- Cylinder of an oil valve: opens a feed when the oil pump runs, shuts it when it stops, and spills the surplus.
- Datum: its axis on the flat iron face below; x, y in that face.
- In the face: oil supply at (10.5, −1); feed gallery, 5 across, at (−6, 6); pin 4 across, 2.5 proud, at (−5, 13); M4 thread on the axis.
- Piston: 27.88 across, 4 thick, with a rubber ring 25/9.5 × 2 below. Its sleeve, bored 8.2, ends 15 above the piston's underside.
- A washer on top stops the piston after 4 of lift.
- Spring: 15.5 N when shut, 3.4 N/mm.
- Spill starts at 1.5 of lift, toward a well at (−28.5, 20).
- Walls at x = 17.5 and x = −19.5.
- Oil at 65 °C. 3,000 a year.

A round cylinder with a post in the middle is lathe work, and 6061 cuts cleanly at this volume. The pressure is only about half a bar.

The bore is 28, which gives the piston 0.06 all round, and the outside is 34 to fit between the walls. The 8 mm post guides the piston and takes the screw. It ends 21 above the 5 mm floor: 2 of rubber, 15 of piston and 4 of lift. The rim is 15 high, so the piston never leaves the cylinder.

A pool, 1 deep, is milled round most of the floor from the supply hole. It spreads the pressure under the rubber, which then lifts at about 0.4 bar. Without it some 140 mm² would be pressed, and it would take over 1 bar. The pool stops short of the 3 mm feed hole, which the rubber seals.

Two 4 mm side holes start 1.5 above the resting piston's underside, aimed either side of the well. The spill begins at 20.6 N on 565 mm², 0.36 bar.

The model, in OpenSCAD:

```openscad
// Distributor body. A cylinder in which the cap is a piston. Oil lifts the rubber off the feed, and spills only once the cap uncovers the side holes,
// so that the feed has the spring's pressure. When the pump stops, the rubber shuts the feed.

$fn = 96;
eps = 0.01;

INCH = 25.4;

// [x, y] at an angle from +y toward +x.
function polar(r, angle) = [r * sin(angle), r * cos(angle)];

OIL_X = -7;
OIL_OUT = [-3, 19];
OIL_FEED_X = -23.5;
OIL_GALLERY = [4, 37];
DISTRIBUTOR = [-17.5, -2];
DISTRIBUTOR_PIN = [-5, 13];  // the pin from the distributor's axis
DISTRIBUTOR_D = 34;
DISTRIBUTOR_BORE = 28;
DISTRIBUTOR_FLOOR = 5;
DISTRIBUTOR_H = 26;
RUBBER_T = 2;
PIN_D = 4;

POST_D = 8;
RIM_H = 15;
POOL = [for (angle = [15:40:255]) polar(10.5, angle)];  // spreads the pump's pressure under the rubber
POOL_W = INCH / 4;
POOL_H = 1;
SPILL_D = 4;
SPILL_LIFT = 1.5;
SPILL_ANGLES = [-40, -70];  // aimed at the first valve well
SPILL_Z = DISTRIBUTOR_FLOOR + RUBBER_T + SPILL_LIFT + SPILL_D / 2;

// A hole with a drill's pointed end, going up from z = 0.
module drill(d, depth) {
    rotate_extrude()
        polygon([[0, -eps], [d / 2, -eps], [d / 2, depth], [0, depth + 0.3 * d]]);
}

// What a cutter of that width sweeps along the points.
module track(points, width) {
    for (i = [0:len(points) - 2])
        hull() {
            translate(points[i]) circle(d = width);
            translate(points[i + 1]) circle(d = width);
        }
}

module turned_body() {
    r = DISTRIBUTOR_D / 2;
    bore = DISTRIBUTOR_BORE / 2;
    rotate_extrude()
        polygon([
            [2.25, 0], [r, 0], [r, RIM_H], [bore, RIM_H],
            [bore, DISTRIBUTOR_FLOOR], [POST_D / 2, DISTRIBUTOR_FLOOR],
            [POST_D / 2, DISTRIBUTOR_H], [2.25, DISTRIBUTOR_H]
        ]);
}

difference() {
    turned_body();

    translate([0, 0, DISTRIBUTOR_FLOOR - POOL_H])
        linear_extrude(POOL_H + eps)
            track(POOL, POOL_W);

    // from the oil pump
    translate([OIL_X - DISTRIBUTOR[0], OIL_OUT[0] - DISTRIBUTOR[1], 0])
        drill(5, DISTRIBUTOR_FLOOR + 0.5);

    // feed
    translate([OIL_FEED_X - DISTRIBUTOR[0], OIL_GALLERY[0] - DISTRIBUTOR[1], 0])
        drill(3, DISTRIBUTOR_FLOOR + 0.5);

    // pin
    translate(DISTRIBUTOR_PIN)
        drill(PIN_D + 0.1, 2.7);

    // spill
    for (angle = SPILL_ANGLES)
        rotate([0, 0, -angle])
            translate([0, DISTRIBUTOR_D / 2, SPILL_Z])
                rotate([90, 0, 0])
                    drill(SPILL_D, 4);
}
```
